600 a year: short axles for the wheels of a pallet shuttle. Two in each shuttle are chain-driven and four idle; one design should serve all.

Datum is the outer bearing's outboard face. Going inboard, the outer 6205 bearing (25 mm bore) occupies 0 to 15 mm and the inner one 140 to 155 mm. A sprocket with a 30 mm bore runs in a chain line at 35 mm, its hub extending 24 mm further inboard, with an 8 × 7 × 25 mm key. Going outboard, the wheel hub covers 0 to 36 mm on a 25 mm bore, with the same key and a circlip outside it. The wheel's middle is at 26 mm.

The axle enters from outside, through the waiting sprocket. Wheel load is 2.1 kN, doubling at a bad rail joint; torque reaches 84 N m.

The axle must slide through a 30 mm sprocket, so nothing inboard of the outer bearing may be thicker. That sets the body at 30 mm, with 25 mm seats at both bearings and shoulders that locate them.

The worst bending is at the outer bearing, 33.5 mm from the wheel's middle: 4.2 kN × 33.5 mm = 141 N m, or 92 MPa on 25 mm. Torque brings the combined stress to just over 100 MPa. The material is 42CrMo4, turned between centres, with ground seats.

The inside corner between each bearing seat and its shoulder has a 0.6 mm radius, which the bearing's own 1 mm corner clears. A grinding wheel cannot cut a sharp corner, and a turning axle can crack from it. Even with the radius, the notch doubles the stress at the outer shoulder, to about 210 MPa; quenched and tempered 42CrMo4 endures some 400 MPa in rotating bending.

The wheel's seat is slightly smaller than the bearing's, so the bearing passes over it freely and the hub comes off by hand. A groove beyond the hub takes the circlip.

Every axle gets both keyseats, in one line. The idle ones do not use the sprocket's, but stores then keep one part. Overall length is 198 mm.

The part in build123d (millimetres):

```python
"""Stub axle. z = 0 is the wheel's end, 40 mm outboard of the brief's datum, and inboard is -z.
Places across the shuttle (x) count from its middle, where that datum lies at 461."""

from collections import namedtuple
from math import radians, tan
from build123d import *

BELLY_X = 447
PLATE_T = 8
OUTER_X = BELLY_X - PLATE_T
SLIP, PRESS = 0.04, 0.01
SIDE_LANE = 426
KEY_AT = 10
Key = namedtuple("Key", "w h depth length")  # DIN 6885 A
KEY_8 = Key(8, 7, 4, 25)
WHEEL_X = 467
HUB_SEAT = 30
Bearing = namedtuple("Bearing", "bore outside width split")
B6205 = Bearing(25, 52, 15, 33.6)
SEAT_ROOT_R = 0.6  # between each bearing seat and its shoulder; the 6205's own corner of 1 mm clears it
HOUSING_SEAT = 22
SHAFT_CLIP = (23.9, 1.2, 1.3)
AXLE_BODY_D, AXLE_TAIL_D, CENTRE_DEPTH = 30, 24, 2.5
OUTER_SEAT_X = OUTER_X + HOUSING_SEAT - B6205.width
INNER_SEAT_X = 321
STUB_END_X = 303
CLIP_X = WHEEL_X + HUB_SEAT + 0.1
AXLE_END_X, WHEEL_KEY_X = 501, 480
DOWN = (Align.CENTER, Align.CENTER, Align.MAX)
CUT = Mode.SUBTRACT


def at(x, y, z, axis=(0, 0, 1), across=None):
    """A place whose z axis points along axis."""
    return Plane((x, y, z), x_dir=across, z_dir=axis).location


def section(points, rounds=()):
    """Half the section of a turned piece: (radius, z) corners, and (corner, radius) for those that are rounded."""
    with BuildSketch(Plane.XZ) as sketch:
        with BuildLine():
            Polyline(*points, close=True)
        make_face()
        for corner, radius in rounds:
            fillet(sketch.vertices().sort_by_distance((*corner, 0))[0], radius)
    return sketch.sketch


def keyseat(key, d, z):
    """The outline of a keyseat's floor on the +x side of a shaft."""
    with BuildSketch(Plane.YZ.offset(d / 2 - key.depth)) as sketch:
        with Locations((0, z)):
            SlotOverall(key.length, key.w, rotation=90)
    return sketch.sketch


def axle_outline(inner_end):
    """Half the section of an axle, along the shuttle's x."""
    seat_r, hub_r, body_r, tail_r, groove_r = (B6205.bore + PRESS) / 2, (B6205.bore - SLIP / 2) / 2, AXLE_BODY_D / 2, (AXLE_TAIL_D - SLIP / 2) / 2, SHAFT_CLIP[0] / 2
    tail = [(tail_r - 0.8, inner_end), (tail_r, inner_end + 0.8), (tail_r, STUB_END_X - 1), (seat_r, STUB_END_X + 1)] if inner_end < STUB_END_X else [(seat_r - 1, inner_end), (seat_r, inner_end + 1)]
    shoulder = OUTER_SEAT_X + B6205.width
    return [(0, inner_end), *tail, (seat_r, INNER_SEAT_X), (body_r - 0.5, INNER_SEAT_X), (body_r, INNER_SEAT_X + 0.5), (body_r, OUTER_SEAT_X), (seat_r, OUTER_SEAT_X), (seat_r, shoulder), (hub_r, shoulder + 1),
            (hub_r, CLIP_X), (groove_r, CLIP_X), (groove_r, CLIP_X + SHAFT_CLIP[2]), (hub_r, CLIP_X + SHAFT_CLIP[2]), (hub_r, AXLE_END_X - 0.8), (hub_r - 0.8, AXLE_END_X), (0, AXLE_END_X)]


STUB_KEYS = [(KEY_8, B6205.bore, WHEEL_KEY_X), (KEY_8, AXLE_BODY_D, SIDE_LANE - KEY_AT)]
inner_end = STUB_END_X
keys = STUB_KEYS
roots = [((B6205.bore / 2, x - AXLE_END_X), SEAT_ROOT_R) for x in (INNER_SEAT_X, OUTER_SEAT_X)]

with BuildPart() as part:
    revolve(section([(r, x - AXLE_END_X) for r, x in axle_outline(inner_end)], roots), Axis.Z)
    with Locations(Pos(), at(0, 0, inner_end - AXLE_END_X, (0, 0, -1))):
        Cone(0, CENTRE_DEPTH * tan(radians(30)), CENTRE_DEPTH, align=DOWN, mode=CUT)
    for key, d, x in keys:
        extrude(keyseat(key, d, x - AXLE_END_X), amount=key.h, mode=CUT)

result = part.part
```
